At each end of a robot's track the belt runs round two wheels, but beside them, over the inner third of its width, there is only a gear case. Design the piece that backs the belt there when the robot drives into a step. The push is up to 330 N, at any height on the nose.

Measured from the axle, the belt's inside runs at 75 mm radius. The case is a cylinder of 42 mm radius with a block on it that reaches 35 mm forward and 62 mm up, its corner rounded to 8 mm. Two lugs on the case have M3 threads at 49 mm radius, one straight ahead and one 72° below that. From the lugs' faces there are 31 mm to the first wheel. The case at the track's other end is a mirror image. The belt is lined with nylon fabric and runs in dust. Four are needed a year.

The belt rubs on this piece only when something strikes it, so I want a plain sliding plastic and a small running gap. Acetal, 8 mm thick and laser-cut, does both. Its rim has a radius of 74 mm, 1 mm inside the belt, and covers 78° above and below straight ahead.

The inner edge follows the case with 0.2 mm of play, so a blow soon passes into the case and isn't left to two M3 screws. At the block's rounded corner the shoe is thinnest, about 5 mm, but there it has metal close behind it.

Two curved windows, 18 mm wide, save weight where the ring is broad. They leave a 6.5 mm rim outside. The ends are rounded to 5 mm so that they don't cut the belt.

Being flat and the same on both faces, the shoe fits the mirrored case when turned over, so all four are alike.

The model, in FreeCAD:

```python
"""Nose shoe. It bears on the worm case, and takes the belt when a step strikes it beside the wheels."""

import math
import FreeCAD as App
import Part
from FreeCAD import Vector

WHEEL_R = 75
CORNER_R = 5
SHOE_T, SHOE_R, SHOE_ANGLE, SHOE_PLAY = 8, WHEEL_R - 1, 78, 0.2  # under the belt's inner third, round the worm case
SHOE_BOLT_R, SHOE_WINDOW_R, SHOE_WINDOW_W, SHOE_WINDOWS = 49, 58.5, 18, ((-54, 36), (18, 4))  # windows: from an angle, over an angle
CASE_R = 42
CASE_BACK, CASE_TOP, CASE_CORNER = 35, 62, 8
CASE_HOLLOW = 6.5
CASE_BOLT_ANGLES = (0, 72, 108, 180, 252, 288)
CLEARANCE = {3: 3.4, 4: 4.5, 5: 5.5, 6: 6.6}


def polar(radius, angle):
    return Vector(radius * math.cos(math.radians(angle)), radius * math.sin(math.radians(angle)), 0)


def line(a, b):
    return Part.LineSegment(a, b).toShape()


def arc(a, b, c):
    return Part.Arc(a, b, c).toShape()


def prism(edges):
    return Part.Face(Part.Wire(edges)).extrude(Vector(0, 0, SHOE_T))


def window(start, sweep):
    end, middle = start + sweep, start + sweep / 2
    inner, outer = SHOE_WINDOW_R - SHOE_WINDOW_W / 2, SHOE_WINDOW_R + SHOE_WINDOW_W / 2
    return prism([
        arc(polar(outer, start), polar(outer, middle), polar(outer, end)),
        arc(polar(outer, end), polar(SHOE_WINDOW_R, end) + polar(SHOE_WINDOW_W / 2, end + 90), polar(inner, end)),
        arc(polar(inner, end), polar(inner, middle), polar(inner, start)),
        arc(polar(inner, start), polar(SHOE_WINDOW_R, start) + polar(SHOE_WINDOW_W / 2, start - 90), polar(outer, start)),
    ])


SHOE_BOLTS = [polar(SHOE_BOLT_R, CASE_BOLT_ANGLES[k]) for k in (0, -1)]

# the case's outline, with play all round
bore_r = CASE_R + SHOE_PLAY
back, top = CASE_BACK + SHOE_PLAY, CASE_TOP + SHOE_PLAY
corner = Vector(CASE_BACK - CASE_CORNER, CASE_TOP - CASE_CORNER, 0)
corner_r = CASE_CORNER + SHOE_PLAY

# the hollow between the case's back and its round
hollow_angle = math.degrees(math.acos((CASE_BACK + CASE_HOLLOW) / (CASE_R + CASE_HOLLOW)))
hollow = polar(CASE_R + CASE_HOLLOW, hollow_angle)
hollow_r = CASE_HOLLOW - SHOE_PLAY

p1 = polar(bore_r, -SHOE_ANGLE)
p2 = polar(SHOE_R, -SHOE_ANGLE)
p3 = polar(SHOE_R, SHOE_ANGLE)
p4 = Vector(top / math.tan(math.radians(SHOE_ANGLE)), top, 0)
p5 = Vector(corner.x, top, 0)
p6 = Vector(back, corner.y, 0)
p7 = Vector(back, hollow.y, 0)
p8 = polar(bore_r, hollow_angle)

shoe = prism([
    line(p1, p2),
    arc(p2, polar(SHOE_R, 0), p3),
    line(p3, p4),
    line(p4, p5),
    arc(p5, corner + polar(corner_r, 45), p6),
    line(p6, p7),
    arc(p7, hollow + polar(hollow_r, 180 + hollow_angle / 2), p8),
    arc(p8, polar(bore_r, (hollow_angle - SHOE_ANGLE) / 2), p1),
])

# upright edges at the ends of the rim
rim_ends = [
    e for e in shoe.Edges
    if len(e.Vertexes) == 2
    and e.BoundBox.ZLength > SHOE_T / 2
    and abs(math.hypot(e.CenterOfMass.x, e.CenterOfMass.y) - SHOE_R) < 0.01
]
shoe = shoe.makeFillet(CORNER_R, rim_ends)

for start, sweep in SHOE_WINDOWS:
    shoe = shoe.cut(window(start, sweep))
for bolt in SHOE_BOLTS:
    shoe = shoe.cut(Part.makeCylinder(CLEARANCE[3] / 2, SHOE_T, bolt))

result = shoe
Part.show(result)
```
